The middle body of a fanless servo motor holds a steel stator stack, 140.22 mm across and 50 mm long, from 7 to 57 mm behind the body's front end, against 26 N m at 110 °C and after storage at -20 °C, and passes about 150 W to the air. Shields with spigots of 145.94 x 6 mm close it at 0 and 100 mm, drawn together by four M6 screws on a 165 mm circle, on the diagonals. On its top, 77.5 mm above the axis, sits an 84 mm square hood centred at 54 mm, with four M4 screws on a 72 mm square and a 76 x 2 mm O-ring; under it are a grommet for a 20 mm hole in a 3 mm panel at 76.5 mm and an M4 earth screw at 63 mm, 17.5 mm aside; 5,000 a year.

Everything that runs the full length can come from an extrusion die: the 155 mm square outline, a 138 mm bore, four 7 mm channels for the tie screws and eight hollows that save metal beside them. The hollows leave 3.5 mm to the outer faces and start 41 mm from the middle, so the hood's M4 threads at 36 mm stay in solid metal.

The bar is sawn and bored from both ends. The stack's seat is 140 mm, 0.22 mm under the stack, and ends at a shoulder. About 0.08 mm of that grip is left at 110 °C, so no key or pin is needed. Shrinking is estimated to widen the nearby front register by 0.15 mm, so that one is bored to 145.85 mm and the rear one to 146.

The top is milled flat in one set-up with a groove 1.5 mm deep for the O-ring, the threads, and a counterbore that thins the wall for the grommet.

The part in FreeCAD (millimetres):

```python
"""Housing.

Z lies along the shaft, 0 at the housing's front end and negative behind it; Y is up from the axis.
CORE_Z, CORE_END, HOOD_Z and HOUSING_Z count from the motor's flange face, 61 mm ahead of that end.
"""

import math
import FreeCAD as App
import Part
from FreeCAD import Vector

FRAME, CORNER, EDGE_R = 155, 17, 1.5
FRONT_L = 61
HOUSING_L = 100
DIAGONALS = (45, 135, 225, 315)
TAP_DRILL = {2.5: 2.05, 4: 3.3, 5: 4.2, 6: 5, 8: 6.8, 12: 10.2, 20: 19, 36: 34.5}
PITCH = {2.5: 0.45, 4: 0.7, 5: 0.8, 6: 1, 8: 1.25, 12: 1.75, 20: 1, 36: 1.5}
TAP_LEAD = 2  # pitches at a tap's tip that cut no full thread
BOLT_R = 82.5
REGISTER_D = 146
REGISTER_L = 6
REGISTER_BORE = 138
REGISTER_STRETCH = 0.15  # the stack, shrunk in close behind it, widens the housing's front register by so much: that one is bored as much under size
TIE_HOLE = 7
SHEET_T, SHEETS, CORE_Z = 0.5, 100, -68
CORE_L = SHEET_T * SHEETS
STATOR_D = 140
HOUSING_WALL, VOID_R, TOP_STOCK = 3.5, 1.5, 0.5
WINDOW_Z, WINDOW_Y = -76.5, 71.5  # the leads' hole, and the floor of its counterbore
EARTH_AT = (17.5, -63)
EARTH_M = 4
HOOD_Z = -115
HOOD_SCREW = 36
HOOD_M = 4
HOOD_TRACK = (50.5, 77.5, 6.5)
HOOD_GROOVE_W = 2.7
HOOD_GROOVE_DEPTH = 1.5
LEAD_GROMMET = (20, 15, 25)
HOUSING_Z = -FRONT_L
CORE_END = CORE_Z - CORE_L


def slope(degrees):
    return math.tan(math.radians(degrees))


def polar(radius, degrees):
    return radius * math.cos(math.radians(degrees)), radius * math.sin(math.radians(degrees))


def pinwheel(x, y):
    return [(x, y), (-y, x), (-x, -y), (y, -x)]


BOLTS = [polar(BOLT_R, a) for a in DIAGONALS]
HOOD_SCREWS = pinwheel(HOOD_SCREW, HOOD_SCREW)


def level(y):
    """A level plane at height y, facing up, whose second coordinate is -z."""
    return App.Placement(Vector(0, y, 0), App.Rotation(Vector(1, 0, 0), -90))


def outline(roof=0.0):
    """The corners of the body's section: a square with four bevels. roof lifts its top between the upper two."""
    half = FRAME / 2
    flat = FRAME / 2 - CORNER
    return [(half, flat), (flat - roof, half + roof), (roof - flat, half + roof), (-half, flat),
            (-half, -flat), (-flat, -half), (flat, -half), (half, -flat)]


def rounded(corners, radius):
    """A flat face in XY with all its corners rounded."""
    points = [Vector(x, y, 0) for x, y in corners]
    arcs = []
    for i, point in enumerate(points):
        before = (points[i - 1] - point).normalize()
        after = (points[(i + 1) % len(points)] - point).normalize()
        half = before.getAngle(after) / 2
        reach = radius / math.tan(half)
        middle = point + (before + after).normalize() * (radius / math.sin(half) - radius)
        arcs.append((point + before * reach, middle, point + after * reach))
    edges = []
    for i, arc in enumerate(arcs):
        edges.append(Part.Arc(*arc).toShape())
        edges.append(Part.LineSegment(arc[2], arcs[(i + 1) % len(arcs)][0]).toShape())
    return Part.Face(Part.Wire(edges))


def disc(radius, x=0, y=0):
    return Part.Face(Part.Wire(Part.makeCircle(radius, Vector(x, y, 0))))


def turned(profile):
    """A closed profile of radii and heights, revolved about Z."""
    points = [Vector(r, 0, z) for r, z in profile]
    face = Part.Face(Part.makePolygon(points + points[:1]))
    return face.revolve(Vector(0, 0, 0), Vector(0, 0, 1), 360)


def inside_of(profile, z):
    """What the lathe takes out inside a profile that starts at the free end; z lies clear beyond that end."""
    return turned([(profile[0][0], z), *profile, (0, profile[-1][1]), (0, z)])


def tap_depths(size, thread):
    """How deep the tap's tip runs and how deep the drill goes for so much full thread."""
    tip = thread + TAP_LEAD * PITCH[size]
    return tip, tip + 1.6 * PITCH[size]


def tapped(size, thread):
    """A blind tapped hole along -Z: the tap's way at the major diameter, then the tap drill with its point."""
    core, (tip, deep) = TAP_DRILL[size] / 2, tap_depths(size, thread)
    return turned([(0, 1), (size / 2, 1), (size / 2, -tip), (core, -tip), (core, -deep), (0, -deep - core * slope(20))])


STATOR_STOP = CORE_END - HOUSING_Z
HOUSING_REGISTER = [(REGISTER_D / 2 + 0.6, 0), (REGISTER_D / 2, -1), (REGISTER_D / 2, -REGISTER_L - 0.3)]
HOUSING_FRONT_PROFILE = [*[(r - REGISTER_STRETCH / 2, z) for r, z in HOUSING_REGISTER], (STATOR_D / 2 + 0.4, -REGISTER_L - 0.3),
                         (STATOR_D / 2, -REGISTER_L - 1), (STATOR_D / 2, STATOR_STOP), (REGISTER_BORE / 2 - 1, STATOR_STOP)]
HOUSING_REAR_PROFILE = [(r, -HOUSING_L - z) for r, z in HOUSING_REGISTER] + [(REGISTER_BORE / 2 - 1, REGISTER_L + 0.3 - HOUSING_L)]
HOOD_THREAD, ROOF_THROUGH, LEAD_SEAT_D = 7.5, 14, LEAD_GROMMET[2] + 1


def housing_voids():
    """The eight voids of the extrusion, one to each side of a tie screw's channel."""
    top, inner = FRAME / 2 - HOUSING_WALL, HOOD_SCREW + 5
    void = [(inner, top), (59, top), (65, 68), (62, 65), (55.5, 65), (49, 58), (inner, 63.5)]
    return [[pinwheel(x, y)[k] for x, y in corners] for corners in (void, [(y, x) for x, y in void[::-1]]) for k in range(4)]


def housing_section():
    """As extruded, with stock on its top."""
    openings = [disc(REGISTER_BORE / 2)]
    openings += [rounded(void, VOID_R) for void in housing_voids()]
    openings += [disc(TIE_HOLE / 2, x, y) for x, y in BOLTS]
    return rounded(outline(TOP_STOCK), EDGE_R).cut(openings).Faces[0]


housing = housing_section().extrude(Vector(0, 0, -HOUSING_L))
housing = housing.cut(inside_of(HOUSING_FRONT_PROFILE, 1))
housing = housing.cut(inside_of(HOUSING_REAR_PROFILE, -HOUSING_L - 1))
housing = housing.cut(Part.makeBox(FRAME, 2 * TOP_STOCK, HOUSING_L + 2, Vector(-FRAME / 2, FRAME / 2, -HOUSING_L - 1)))

# under the hood: the O-ring's groove, the leads' way and the earth screw's thread
width, length, corner = HOOD_TRACK
hood_y = HOUSING_Z - HOOD_Z
down = Vector(0, 0, -1)
rings = []
for side in (HOOD_GROOVE_W, -HOOD_GROOVE_W):
    x, y = (width + side) / 2, (length + side) / 2
    corners = [(x, hood_y + y), (-x, hood_y + y), (-x, hood_y - y), (x, hood_y - y)]
    rings.append(rounded(corners, corner + side / 2).extrude(down * HOOD_GROOVE_DEPTH))
window = Vector(0, -WINDOW_Z, 0)
roof_cuts = [
    rings[0].cut(rings[1]),
    Part.makeCylinder(LEAD_SEAT_D / 2, FRAME / 2 - WINDOW_Y, window, down),
    Part.makeCylinder(LEAD_GROMMET[0] / 2, ROOF_THROUGH, window, down),
    Part.makeCylinder(EARTH_M / 2, ROOF_THROUGH, Vector(EARTH_AT[0], -EARTH_AT[1], 0), down),
]
for x, y in HOOD_SCREWS:
    roof_cuts.append(tapped(HOOD_M, HOOD_THREAD).translated(Vector(x, hood_y + y, 0)))
for tool in roof_cuts:
    housing = housing.cut(tool.transformed(level(FRAME / 2).toMatrix()))

result = housing.removeSplitter()
Part.show(result)
```
